A light curtain guards a loading opening, but a tray hides its lowest beams. Close the room under the tray's moving carriage so that no hand gets through. Datum: middle of the curtain's field on the deck; x to the right, y rearward, z up, in mm.

- Deck: steel, 19 thick, may be tapped.
- Curtain bars: 13 wide, at x ±150.
- Carriage: underside at z 97, passing along y.
- Tray beams along y: one 30 wide centred on x −70, from z 24 to 84; the other's left face at x 99. Runners 27 wide pass over the middle of each beam, up to the carriage; leave that space open.
- A tray foot 24 high fills the deck from y 4 to 40, between the beams and under them.

The barrier must stand in the plane y 0, from the left curtain bar to the right beam, and come within 4 of the bar, the beams and the carriage. Somebody will lean a hand on it: 100 N at its top edge, anywhere, without a lasting bend. It should come off only with a tool. 40 a year.

An upright steel sheet with a folded foot does this in one piece. The foot points forward, because the tray foot begins 2.5 mm behind the wall. Three M5 screws hold it to the deck.

The wall is 94 mm high and runs from x −140 to 96. That leaves 3 mm under the carriage, 3 mm beside the right beam and 3.5 mm beside the curtain bar. A notch 36 mm wide, open at the top, lets the left beam through with 3 mm round it, and the runners above it.

The notch leaves a tongue 52 mm wide at the left end, and this sets the thickness. 100 N at its top acts 73 mm above the notch's foot. In 3 mm sheet that is 94 MPa, well under the 235 MPa yield. In 2 mm it would be 211 MPa, too near it.

It is laser-cut, folded once, tumbled and powder-coated. The top corners are rounded by 2 mm for the hands nearby.

CAD program (CadQuery, mm):

```python
"""Tray guard. It closes the room under the carriage, which the tray's beams hide from the light curtain."""

import cadquery as cq

CLEAR = {3: 3.4, 4: 4.5, 5: 5.5, 6: 6.6, 8: 9.0}
SLOT_PITCH = 30
SLOT = SLOT_PITCH / 2
DECK_Z = 800
CURTAIN_X = -390
CURTAIN_SPAN = 300
MAGAZINE_Z = 903
SEAT_T = 6
SEAT_Z = MAGAZINE_Z - SEAT_T
FEED_X = -368
TRAY_W = 230
TRAY_Z = 824
CHEEK_T = 8
TRACK = TRAY_W - 2 * CHEEK_T - SLOT_PITCH
FIXED_GUARD_T, FIXED_GUARD_FOOT, FIXED_GUARD_SCREW_INSET, FIXED_GUARD_GAP = 3, 25, 16, 3
TRAY_GUARD_X = (10 - CURTAIN_SPAN / 2, FEED_X + TRACK / 2 - SLOT - FIXED_GUARD_GAP - CURTAIN_X)
TRAY_GUARD_SCREWS = [(x, -FIXED_GUARD_SCREW_INSET) for x in (-120, -30, 60)]


def folded(foot, height, t, span):
    """A strip of sheet with a foot and a wall, bent at an inside radius of one thickness, from span[0] to span[1] off the YZ plane."""
    skin = t / 2
    bend_y, bend_z = skin - 2 * t, 2 * t
    return (
        cq.Workplane("YZ", origin=(span[0], 0, 0))
        .moveTo(-foot, 0)
        .lineTo(bend_y, 0)
        .tangentArcPoint((skin, bend_z), relative=False)
        .lineTo(skin, height)
        .lineTo(-skin, height)
        .lineTo(-skin, bend_z)
        .tangentArcPoint((bend_y, t), relative=False)
        .lineTo(-foot, t)
        .close()
        .extrude(span[1] - span[0])
    )


height = SEAT_Z - FIXED_GUARD_GAP - DECK_Z
guard = folded(FIXED_GUARD_FOOT, height, FIXED_GUARD_T, TRAY_GUARD_X)

notch = (
    cq.Workplane("XY")
    .box(SLOT_PITCH + 2 * FIXED_GUARD_GAP, FIXED_GUARD_T, height, centered=(True, True, False))
    .edges("|Y")
    .fillet(2)
    .translate((FEED_X - TRACK / 2 - CURTAIN_X, 0, TRAY_Z - FIXED_GUARD_GAP - DECK_Z))
)
guard = guard.cut(notch).faces(">Z").edges("|Y").fillet(2)

screws = cq.Workplane("XY").pushPoints(TRAY_GUARD_SCREWS).circle(CLEAR[5] / 2).extrude(FIXED_GUARD_T)
result = guard.cut(screws)
```
